Inner half of a right-handed mecanum wheel for a toy car; 200,000 a year.
- Datum: axle line, middle of the tread; z toward the car; mm.
- Drive: a hexagon, 7.0 across flats at z 9 and 6.8 at z 0, fills that length; a round collar of 8.7 follows. Torque 0.07 N m, both ways.
- Eight rollers, 15.2 thick and with cores 32 long, turn on steel pins 2.0 x 39. Their tread has a radius of 40, and this half must stay inside it. One pin's middle is at (32.4, 0, 0), its axis along (0, 1, 1); the others follow every 45 degrees.
- The rollers are loaded into this half first and must stand unaided while the outer half comes on along z.
- Outer half: three bosses, about 4.7 thick, reach z 7.8 at radius 14.2 and 0, 135 and 225 degrees. Its pin slots are open, so it must be guided before they meet the pins.
- Three 2.3 x 8 screws with 4.4 heads enter from the car's side.
- The pod ends at z 18.5; a bush flange, 9 across, stands out from it to z 17.5.

Loading order decides this half. Its pin pockets are 1.92 mm wide, so they grip the 2.0 mm pins, and all eight rollers stand by themselves while both hands are free for the outer half. A small chamfer starts each pin. The pockets open toward the outer half, so the ABS moulding draws along the axle without slides.

Three sockets, 6 mm deep, take the outer half's bosses. The pins enter their slots by less than that, so the bosses clock the halves first. The uneven angles rule out a wrong position.

The screws clamp through a 1.2 mm floor at z 7.8 to 9. Low collars round their heads stiffen it; at 1.8 mm they are no higher than the heads, and don't guide the screwdriver.

The hexagonal hole is 7.2 mm across flats at its mouth and runs the full 9 mm of the driver. It carries all the torque, with a chamfered entry toward the car. The flange's lobes are cored from the rollers' side. The wall over the core is 1.6 mm, but beside each pin the ABS stays solid, about 3 mm thick on the outer side and 4 mm toward the car. It may sink there and widen the pocket, so the pockets' width is to be measured on the first mouldings.

The part in CadQuery (millimetres):

```python
"""Inner hub right."""

from math import acos, atan2, cos, degrees, hypot, radians, sin, sqrt, tan
import cadquery as cq

WHEEL_R = 40
WALL, DRAFT = 1.2, 1
RUN = 0.2
LEAD_IN = 0.3  # chamfer at the mouth of a seat
CLEAR_23 = 2.5
BOSS_D = 4.8
HEAD_ROOM = 5
ROLLERS, ROLLER_ANGLE, ROLLER_D = 8, 45, 15.2
ROLLER_CIRCLE = WHEEL_R - ROLLER_D / 2
PIN_D, PIN_BORE, ROLLER_PIN_L = 2, 2.2, 39  # steel pins
PIN_PRESS = 0.08
HUB_HALF, FLANGE_T = 17.5, 1.6
LOBE_IN, LOBE_OUT, LOBE_R = 16.3, 20.7, 4.4  # along the roller, from its middle
LOBE_CORE = ((21, 11.2), (29.4, 11.2), (29.4, 14.3), (21, 15.6))
PAD_EDGE, PAD_R, VALLEY = 3, 32.3, (24, 19)
RIM_R = 23.4
DISH_R = 21.8
INNER_FLOOR, SKIRT_R = 9, 19.6
HUB_SCREW_R, HUB_SCREW_ANGLES, HUB_SOCKET = 14.2, (0, 135, 225), 6  # uneven bosses in sockets of that depth: the halves close one way only
HEX_AF, HEX_L = 7, 9  # 7 mm hexagon wheel seat

ORIGIN, Z_AXIS = (0, 0, 0), (0, 0, 1)


def post(at, zs, d, draft=0.6):
    """A round boss or hole that narrows from the first height to the second by draft."""
    length = abs(zs[1] - zs[0])
    start, way = cq.Vector(*at, zs[0]), cq.Vector(0, 0, 1 if zs[1] > zs[0] else -1)
    if draft:
        return cq.Solid.makeCone(d / 2, d / 2 - length * tan(radians(draft)), length, start, way)
    return cq.Solid.makeCylinder(d / 2, length, start, way)


def turned(points, at=(0, 0, 0)):
    """A profile of (radius, height) revolved about the vertical through at."""
    return cq.Workplane("XZ", origin=at).polyline(points).close().revolve(360, (0, 0, 0), (0, 1, 0))


def polar(r, angle):
    return r * cos(radians(angle)), r * sin(radians(angle))


def prism(corners, height):
    """A face through corners, extruded vertically."""
    face = cq.Face.makeFromWires(cq.Wire.makePolygon(corners, close=True))
    return cq.Workplane(obj=cq.Solid.extrudeLinear(face, cq.Vector(0, 0, height)))


LEAN = radians(ROLLER_ANGLE)
ROLLER_PLANE = cq.Plane((ROLLER_CIRCLE, 0, 0), (1, 0, 0), (0, sin(LEAN), cos(LEAN)))


def on_lobe(x, y):
    return cq.Vector(x, y, (LOBE_OUT - y * sin(LEAN)) / cos(LEAN))


def lobe(low):
    """The drafted end stop of a roller: a conical nose on a flat-sided arm."""
    knee = (VALLEY[0] - ROLLER_CIRCLE, low + 1.1)
    front_angle = degrees(atan2(knee[1], knee[0]) - acos(LOBE_R / hypot(*knee)))
    back, front = polar(LOBE_R, -70), polar(LOBE_R, front_angle)
    heel = (-0.2, -6.5)
    height = LOBE_OUT - LOBE_IN
    # the arm's flanks run on into the nose
    back_end = (back[0] + 0.8 * (back[0] - heel[0]), back[1] + 0.8 * (back[1] - heel[1]))
    front_end = (front[0] + 0.3 * (front[0] - knee[0]), front[1] + 0.3 * (front[1] - knee[1]))
    arm = (
        cq.Workplane("XY", origin=(0, 0, LOBE_IN))
        .polyline([knee, (-18.4, 0.4), (-14, -6.5), heel, back_end, front_end])
        .close()
        .extrude(height, taper=8)
    )
    wedge = (
        cq.Workplane("XY", origin=(0, 0, LOBE_IN - 1))
        .polyline([(0, 0), polar(20, -60), polar(20, front_angle)])
        .close()
        .extrude(height + 2)
    )
    nose = cq.Solid.makeCone(
        LOBE_R, LOBE_R - height * tan(radians(8)), height,
        cq.Vector(0, 0, LOBE_IN), cq.Vector(0, 0, 1), front_angle + 90,
    ).rotate(cq.Vector(0, 0, 0), cq.Vector(0, 0, 1), -90)
    return arm.cut(wedge).union(nose).val().moved(ROLLER_PLANE.location)


def flange(width, end, funnel):
    """A right-handed flange: flat pads, and between them V notches whose one flank is a roller's lobe. The arguments size the pin's pocket."""
    pitch = 360 / ROLLERS
    edge_y = (LOBE_OUT - HUB_HALF * cos(LEAN)) / sin(LEAN)
    pad = [
        cq.Vector(19, PAD_EDGE, HUB_HALF),
        cq.Vector(PAD_R, PAD_EDGE, HUB_HALF),
        on_lobe(PAD_R - 0.8, edge_y),
        on_lobe(14.5, edge_y),
    ]
    turn = cq.Location(cq.Vector(0, 0, 0), cq.Vector(0, 0, 1), pitch)
    next_in, next_out = [cq.Vector((turn * cq.Location(p)).toTuple()[0]) for p in pad[:2]]
    valley = on_lobe(*VALLEY)
    normal = (next_out - next_in).cross(valley - next_in)
    way = normal.cross(ROLLER_PLANE.zDir)
    root = valley + way * ((13 - valley.x) / way.x)
    flanks = ([pad[3], pad[2], valley, root], [root, valley, next_out, next_in])
    low = (valley - ROLLER_PLANE.origin).dot(ROLLER_PLANE.yDir)

    sector = prism(pad, -FLANGE_T)
    for corners in flanks:
        sector = sector.union(prism(corners, -FLANGE_T))
    for corners in flanks:
        sector = sector.union(prism(corners, 14).intersect(cq.Workplane(obj=post((0, 0), (HUB_HALF - 0.5, 2), 2 * RIM_R, -1.5))))
    sector = sector.union(cq.Workplane(obj=lobe(low)))
    sector = sector.cut(cq.Workplane("XY", origin=(0, 0, HUB_HALF)).rect(120, 120).extrude(20))

    # the lobe is cored out from the rollers' side
    outline = cq.Sketch().polygon([*LOBE_CORE, LOBE_CORE[0]]).vertices().fillet(0.6)
    core = cq.Workplane("XY", origin=(0, 0, 5)).placeSketch(outline).extrude(HUB_HALF - FLANGE_T - 5, taper=0.6)
    below = cq.Workplane(ROLLER_PLANE).workplane(offset=LOBE_OUT - FLANGE_T).rect(80, 80).extrude(-60)
    sector = sector.cut(core.intersect(below))

    # the pin's pocket opens toward the other flange, so that the halves close over the rollers
    r = width / 2
    tip, corner, start = [ROLLER_PLANE.toWorldCoords(p) for p in ((0, 0, end), (0, PIN_BORE / 2, end), (0, 0, LOBE_IN - 3))]
    sector = sector.cut(cq.Workplane(obj=cq.Solid.makeCylinder(r, (tip - start).Length, start, tip - start)))
    slot = (
        cq.Workplane("YZ", origin=(ROLLER_CIRCLE - r, 0, 0))
        .polyline([(start.y, start.z), (tip.y, tip.z), (corner.y, corner.z), (corner.y, 5), (start.y, 5)])
        .close()
        .extrude(width)
    )
    sector = sector.cut(slot)
    side = [(r + funnel, LOBE_IN - 1), (r + funnel, LOBE_IN), (r - 0.1, LOBE_IN + 1.5 * funnel)]
    mouth = (
        cq.Workplane("XZ", origin=(0, 0.2, 0))
        .polyline([*side, *[(-w, h) for w, h in side[::-1]]])
        .close()
        .extrude(-(LOBE_R + 1 - 0.2))
    )
    sector = sector.cut(cq.Workplane(obj=mouth.val().moved(ROLLER_PLANE.location)))
    return cq.Workplane("XY").newObject(
        [sector.val().rotate(cq.Vector(0, 0, 0), cq.Vector(0, 0, 1), k * pitch) for k in range(ROLLERS)]
    )


rim, floor = HUB_HALF - 0.5, INNER_FLOOR - WALL
dish = [(0, HUB_HALF + 1), (DISH_R, HUB_HALF + 1), (DISH_R - 0.9, INNER_FLOOR), (7.4, INNER_FLOOR), (7.2, rim - 0.6), (6, rim - 0.6), (5.8, INNER_FLOOR), (0, INNER_FLOOR)]
drum = [(0, 0), (5, 0), (5.2, floor), (SKIRT_R - 1.2, floor), (SKIRT_R - 1.1, 0), (SKIRT_R, 0), (SKIRT_R + 0.1, floor),
        (DISH_R + 0.3, floor), (DISH_R + 1.3, 16.1), (DISH_R + 1.2, rim), (0, rim)]
bosses = [polar(HUB_SCREW_R, a) for a in HUB_SCREW_ANGLES]
seat, mouth = BOSS_D / 2, floor - HUB_SOCKET

# a socket takes each boss of the outer half, and clocks it before the pins meet their slots
key_end = SKIRT_R - 0.6
key = (
    cq.Workplane("XY", origin=((HUB_SCREW_R + key_end) / 2, 0, floor))
    .rect(key_end - HUB_SCREW_R, 2 * 1.9)
    .extrude(-HUB_SOCKET, taper=DRAFT)
    .union(cq.Workplane(obj=post((HUB_SCREW_R, 0), (floor, mouth), BOSS_D + 2.4, DRAFT)))
    .cut(turned([(0, floor), (seat, floor), (seat + 0.07, mouth + 0.9), (seat + 0.65, mouth), (0, mouth)], (HUB_SCREW_R, 0, 0)))
)

hub = turned(drum).rotate(ORIGIN, Z_AXIS, 12).union(flange(PIN_D - PIN_PRESS, ROLLER_PIN_L / 2, LEAD_IN))
for a in HUB_SCREW_ANGLES:
    hub = hub.union(key.rotate(ORIGIN, Z_AXIS, a))
hub = hub.cut(turned(dish))
for at in bosses:
    hub = (
        hub.union(cq.Workplane(obj=post(at, (INNER_FLOOR - 0.5, INNER_FLOOR + 1.8), HEAD_ROOM + 2.2, 2)))
        .cut(cq.Workplane(obj=post(at, (INNER_FLOOR + 1.8, INNER_FLOOR), HEAD_ROOM, 2)))
        .cut(cq.Workplane(obj=post(at, (floor, INNER_FLOOR), CLEAR_23, 0)))
    )
hexagon = cq.Workplane("XY", origin=(0, 0, HEX_L)).polygon(6, 2 * (HEX_AF + RUN) / sqrt(3)).extrude(-HEX_L, taper=0.6)
hub = hub.cut(hexagon).cut(cq.Workplane(obj=post((0, 0), (HEX_L, HEX_L - 0.8), 8.8, 45)))

result = hub
```
